An outdoor robot charges by backing against a station whose sprung contacts press on two conductors at its rear. Design that conductor.

1. The station needs a flat, clear face of 80 x 22 mm.
2. It carries 20 A for hours, in rain and road dirt, through many dockings.
3. It sits on an insulating block, 10 mm thick, with two M5 countersunk screws 40 mm apart on its long centre line. One of them also leads the current to a cable behind the block.
4. Nothing may stand proud of the face, or the sprung contacts would catch.
5. Its twin lies 43 mm away, centre to centre. Midway between the two, a pair of steel M5 screws with 9.5 mm heads holds the block to the robot's metal panel.

Two go on each robot, 80 a year.

Brass conducts well and doesn't rust, so I cut the bar from 4 mm C260 by laser, 80 x 22 mm with corners of 2 mm.

Current doesn't set the thickness: 20 A through 22 x 4 mm is 0.23 A/mm². The screws do. An M5 countersunk head is about 3.1 mm deep and must sink wholly into the bar, which leaves just under 1 mm beneath it. The sinks are cut 0.1 mm larger in radius than the head, so that it ends just below the face.

With its twin 43 mm away, a width of 22 mm leaves a gap of 21 mm. The heads of the block's screws stand in its middle, so the insulation is (21 - 9.5) / 2 = 5.75 mm from each bar to a head, which is still ample below 60 V. Tumbling takes the burrs off the edges that the sprung contacts slide over. Then 25 µm of nickel, a thickness for outdoor use, keeps the face from tarnishing in the wet.

The model, in CadQuery:

```python
"""Contact bar."""

import cadquery as cq

CLEAR = {3: 3.4, 4: 4.5, 5: 5.5, 6: 6.6, 8: 9, 10: 11, 12: 12.5, 16: 16.5}
SUNK_HEAD = 2.24  # ISO 10642 head over thread diameter

DOCK_BAR = (80, 22, 4)
DOCK_BAR_SCREWS = [(-20, 0), (20, 0)]

result = (
    cq.Workplane("XY")
    .box(*DOCK_BAR, centered=(True, True, False))
    .edges("|Z")
    .fillet(2)
    .faces(">Z")
    .workplane(origin=(0, 0, DOCK_BAR[2]))
    .pushPoints(DOCK_BAR_SCREWS)
    .cskHole(CLEAR[5], SUNK_HEAD * 5 + 0.2, 90)
)
```
